Lower plate of a small centrifugal blower, which also carries the motor and keeps the battery cell down. Datum: impeller axis, z from the floor, y forward.
- It rests on four bosses at z 27.5, with 2.3 screws: (34, 11), (−39.6, 0), (19, −26.5), (−38, −35).
- The scroll stands on it at z 28.7. Its room: quarter circles R27, R30, R33, widening anticlockwise, then a duct 60 wide that ends at radius 113.1 about (0, 45). Its walls are 1.2.
- Impeller: underside z 29.3, 46 across.
- Motor below: 24.4 across, 12.3 long, front boss 6 × 1.2, two M2 holes at x ±8.5 for M2×3 screws with heads 1.6 high. The base is at z 8.4.
- Cell: 18.6 across, 69 long, along x at y −48, z 18.

Motor torque is 3 mN·m at most. 200,000 a year.

The trouble spot is the motor's screws. On a flat plate their heads would reach z 30.3 and hit the impeller at z 29.3. So I sink the motor's seat into a cup 1.7 mm deep with 15° sides. The seat is 1 mm thick, the heads end at z 28.4, and each screw still has 2 mm of thread in the motor. The motor's front boss centres in a 6.1 mm bore, and its body ends at z 13.5, well clear of the base.

The plate itself is 1.2 mm thick and follows the scroll's outer outline, so it closes the air room and the duct. Four lugs carry the screws.

Two ribs under the duct reach down to z 23.5 and are hollowed to the cell's radius. They hold the cell in its cradle once the blower is screwed down, so it needs no strap.

All of this draws up and down, which suits moulded ABS.

CAD program (build123d, mm):

```python
"""Scroll floor."""

import math
from functools import cache
from build123d import *

DRAFT, RIB_DRAFT = 1, 0.6
THIN = 1.2
RIB = 0.9
CLEAR = 2.6
EAR = 5.8
LEAD_IN = 0.3
BODY_R = 115
DECK = 56
FAN_Y = -45
FAN_FLOOR = 27.5
FAN_CUP = 1.7
VOLUTE_R, VOLUTE_STEP, DUCT_W, DUCT_END = 27, 3, 60, 112.8
FAN_SCREWS = ((34, 11), (-39.6, 0), (19, -26.5), (-38, -35))
FAN_MOTOR_D = 24.4
FAN_MOTOR_BOSS = 6
FAN_MOTOR_SCREW = 8.5
FAN_FACE, FAN_SEAT = FAN_FLOOR - FAN_CUP, 1
CELL_D = 18.6
CELL_L = 69
CELL_Y = -93
CELL_Z = 18
ADD, CUT, COMMON = Mode.ADD, Mode.SUBTRACT, Mode.INTERSECT
ON_END = (Align.CENTER, Align.CENTER, Align.MIN)
ALONG_X = Location((0, 0, 0), (0, 90, 0))


def lean(high, angle=DRAFT):
    return abs(high) * math.tan(math.radians(angle))


def polar(r, angle):
    return r * math.cos(math.radians(angle)), r * math.sin(math.radians(angle))


def both(x, *rest):
    return (x, *rest), (-x, *rest)


def rod(d, z0, z1, mode=ADD):
    with Locations((0, 0, min(z0, z1))):
        Cylinder(d / 2, abs(z1 - z0), align=ON_END, mode=mode)


def taper(d0, z0, d1, z1, mode=ADD):
    (z0, d0), (z1, d1) = sorted(((z0, d0), (z1, d1)))
    with Locations((0, 0, z0)):
        Cone(d0 / 2, d1 / 2, z1 - z0, align=ON_END, mode=mode)


def peg(d, root, tip, mode=ADD, angle=DRAFT):
    """A boss, or the hole of a core pin: d across at its tip, and wider by its draft at the root."""
    taper(d + 2 * lean(tip - root, angle), root, d, tip, mode)


def bore(d, mouth, end):
    """A straight hole with a lead-in at its mouth."""
    rod(d, mouth, end, CUT)
    taper(d + 2 * LEAD_IN, mouth, d, mouth + math.copysign(LEAD_IN, end - mouth), CUT)


def tapered(outline, root, tip, angle=DRAFT):
    """The outline at height root, narrowing by its draft toward tip."""
    pull = Plane((0, 0, root), z_dir=(0, 0, tip - root))
    with BuildPart() as prism:
        extrude(outline.moved(Location((0, 0, root))), abs(tip - root), dir=pull.z_dir)
        draft([f for f in prism.faces() if abs(f.normal_at().Z) < 0.5], pull, angle)
    return prism.part


def oblong(left, right, rear, front, radius=0, more=0):
    with BuildSketch() as outline:
        with Locations(((left + right) / 2, (rear + front) / 2)):
            Rectangle(right - left + 2 * more, front - rear + 2 * more)
        if radius:
            fillet(outline.vertices(), radius + more)
    return outline.sketch


def block(wide, long, root, tip, mode=ADD, radius=0, angle=RIB_DRAFT):
    """A rib, pad or pocket: wide and long at its tip, and larger by its draft at the root."""
    add(tapered(oblong(-wide / 2, wide / 2, -long / 2, long / 2, radius, lean(tip - root, angle)), root, tip, angle), mode=mode)


def volute(more=0):
    """The scroll's room about the impeller's axis: three quarter circles that widen anticlockwise, then the duct."""
    step, rear = VOLUTE_STEP / 2, -BODY_R - FAN_Y - 5
    r1, r2, r3 = (VOLUTE_R + k * VOLUTE_STEP for k in range(3))
    tongue = Vector(step, step) + Vector(polar(r1, -105))
    with BuildSketch() as outline:
        with BuildLine():
            RadiusArc(tongue, (step + r1, step), -r1)
            RadiusArc((step + r1, step), (-step, step + r2), -r2)
            RadiusArc((-step, step + r2), (-step - r3, -step), -r3)
            Polyline((-step - r3, -step), (-step - r3, -15), (-DUCT_W / 2, rear), (DUCT_W / 2, rear), (DUCT_W / 2, rear + 13), tongue + Vector(-2.4, -3.4), tongue)
        make_face()
        fillet(outline.vertices().sort_by_distance(tongue)[:2], 2)
        if more:
            offset(amount=more)
    return outline.sketch


def fan_lugs(z):
    with BuildSketch(Plane.XY.offset(z)) as lugs:
        for (x, y), angle in zip(FAN_SCREWS, (195, 0, 125, 0)):
            with Locations(Location((x, y, 0), (0, 0, angle))):
                Circle(EAR / 2)
                Rectangle(7.5, EAR, align=(Align.MIN, Align.CENTER))
    extrude(lugs.sketch, THIN)


def end_duct():
    with Locations((0, -FAN_Y)):
        peg(2 * DUCT_END, 0, DECK, COMMON, RIB_DRAFT)


@cache
def make_scroll_floor():
    top = FAN_FLOOR + THIN
    with BuildPart() as floor:
        extrude(volute(THIN).moved(Location((0, 0, FAN_FLOOR))), THIN, dir=(0, 0, 1))
        fan_lugs(FAN_FLOOR)
        end_duct()
        peg(FAN_MOTOR_D + 2 * THIN, FAN_FLOOR, FAN_FACE, angle=15)  # sunk, so that the motor's screws clear the impeller
        peg(FAN_MOTOR_D - 0.4, top, FAN_FACE + FAN_SEAT, CUT, 15)
        bore(FAN_MOTOR_BOSS + 0.1, FAN_FACE, top)  # front of a 300 motor
        with Locations(*both(FAN_MOTOR_SCREW, 0)):
            rod(2.2, FAN_FACE, top, CUT)
        with Locations(*FAN_SCREWS):
            rod(CLEAR, FAN_FLOOR, top, CUT)
        with BuildPart():  # saddles that keep the cell in its cradle
            with Locations((-10, CELL_Y - FAN_Y)), GridLocations(24, 0, 2, 1):
                block(RIB, CELL_D - 1, FAN_FLOOR, CELL_Z + 5.5)
            with Locations(Location((0, CELL_Y - FAN_Y, CELL_Z)) * ALONG_X):
                Cylinder(CELL_D / 2, CELL_L, mode=CUT)
    return floor.part


result = make_scroll_floor()
```
